Needed: 3,000 holders a year for the LED strips behind the signal lights of a hospital robot, three in each.

The strip is self-adhesive, 280 mm long, 4 mm wide and 2 mm thick, runs on 24 V at 1 W, and must lie straight. Its face should look squarely at a flat surface and stand about 4 mm off it, so that the single LEDs blend. In two places that surface is the inside of a 2.5 mm ABS shell with a slot 270 mm long and about 4 mm wide; in the third it is a blue acrylic bar. No light should leak sideways into the housing. Nothing on the outside may show how the holder is fixed. The wires leave at the strip's ends.

A straight strip with walls on both sides is a U channel, and small PVC channel is sold by the metre, so I only saw it to 280 mm, the strip's own length. Both ends stay open for the wires.

The channel is 8 mm wide and 8 mm high with 1.7 mm walls. Inside it is 4.6 mm wide, so it guides the 4 mm strip with 0.3 mm on each side. The strip sticks to the floor, and its face then stands 8 - 1.7 - 2 = 4.3 mm behind the rims, which gives the distance asked for. The walls stop light going sideways, and white PVC throws it back toward the opening.

The two rims are bonded to the shell or the bar. They offer 2 x 1.7 x 280 = 950 mm2, plenty for a part of about 14 g, and no screw is needed. At 1 W over this length the strip stays cool enough for PVC.

CAD program (CadQuery, mm):

```python
"""Light channel. Holds a light strip with its face toward the shell's slot or the acrylic bar."""

import cadquery as cq

STRIP_L = 280
RAIL_H = 8
RAIL_WALL = 1.7
LIGHT_CHANNEL_W = 8

width = LIGHT_CHANNEL_W
length = STRIP_L

rail = (
    cq.Workplane("XY")
    .box(length, width, RAIL_H, centered=(True, True, False))
    .cut(
        cq.Workplane("XY", origin=(0, 0, RAIL_WALL))
        .box(length, width - 2 * RAIL_WALL, RAIL_H - RAIL_WALL, centered=(True, True, False))
    )
)

result = rail
```
